An air-driven slide carries single screws out of a queue, and when it returns it must stop with its end flush with the end of its steel body, so that its notch lines up with the queue again. Seen on that end face, from the top corner of the body's straight side, the body is 28 wide and 33 deep with a foot 10 high that reaches out to 42; the slide's end lies from 8 to 24 across down to a depth of 4, and from 14 to 24 down to 14, and the body has threads M5 at 13 across, 18 deep and M4 at 23 across, 27 deep. A sole plate projects 8 beyond the body at depth 33. The slide arrives at 200 mm/s with 68 N behind it, about 24,000 times in two shifts, in dry air without oil; 200 machines a year need one each.

The slide has to stop exactly at the body's end face, so the simplest stop is a flat plate screwed onto that face. It needs no setting: the surface that seats on the body is the one the slide strikes.

I laser-cut it from 8 mm C45 and have the face toward the body ground clean, because rolling scale would flake off under the blows and get into the dry slideway. The cylinder's push is small, 68 N over about 160 mm², or 0.4 MPa. The blow is ten times that: steel meeting steel flat at 200 mm/s gives half of 7850 kg/m³ × 5100 m/s × 0.2 m/s, or 4 MPa. That is still only about 1% of C45's yield, but it comes 24,000 times a day, and steel keeps its face where aluminium would slowly be dented.

The outline follows the body's, and the thickness ends flush with the sole. Only the lower edge stops 0.5 short, at a depth of 32.5: at the body's full 33 it would lie right on the sole with no clearance, and a plate cut 0.1 over size would sit there before its M5 has centred it. Both screws sit below the slide; the M5 hole begins 1.25 under it, so the struck area stays whole. The countersunk M5 centres the plate, and the M4 in a 4.5 hole stops it turning without fighting the first for position.

The part in OpenSCAD (millimetres):

```openscad
// Stop plate. x runs across and z up from the top corner of the body's
// straight side; the body's end face lies at y = -40, the plate in front of it.

$fn = 96;
eps = 0.01;

// Clearance hole over thread diameter
CLEAR = [[3, 3.4], [4, 4.5], [5, 5.5], [6, 6.6], [8, 9], [10, 11], [12, 13.5]];
SUNK_HEAD = 2.24;  // ISO 10642: head over thread diameter
QUENCH_R = 0.5;  // inside corner, rounded like the body's
BODY_W = 28;
BODY_H = 33;
BODY_Y = -40;
FLANGE_W = 42;
FLANGE_T = 10;
END_T = 8;
SOLE_GAP = 0.5;  // keeps the lower edge off the sole, so that the M5 can centre the plate
STOP_SCREW = [13, BODY_Y - END_T, -18];
STOP_CAP_SCREW = [23, BODY_Y - END_T, -27];

// The body's outline, but for the gap over the sole.
module plate_section() {
    offset(r = -QUENCH_R) offset(delta = QUENCH_R)
        polygon([
            [0, 0],
            [0, SOLE_GAP - BODY_H],
            [FLANGE_W, SOLE_GAP - BODY_H],
            [FLANGE_W, FLANGE_T - BODY_H],
            [BODY_W, FLANGE_T - BODY_H],
            [BODY_W, 0]
        ]);
}

// Where a screw bears on the front: its z points out of the work.
module seat(position) {
    translate(position) rotate([90, 0, 0]) children();
}

// A through hole, down from the seat.
module drill(d, depth) {
    translate([0, 0, -depth - eps])
        cylinder(d = d, h = depth + 2 * eps);
}

module countersink(d, depth) {
    sink = (SUNK_HEAD - 1) * d / 2;
    drill(lookup(d, CLEAR), depth);
    // The 90 degree cone runs on past the face.
    translate([0, 0, -sink])
        cylinder(r1 = d / 2, r2 = SUNK_HEAD * d / 2 + eps, h = sink + eps);
}

difference() {
    translate([0, BODY_Y, 0]) rotate([90, 0, 0])
        linear_extrude(height = END_T) plate_section();
    seat(STOP_SCREW) countersink(5, END_T);
    seat(STOP_CAP_SCREW) drill(lookup(4, CLEAR), END_T);
}
```
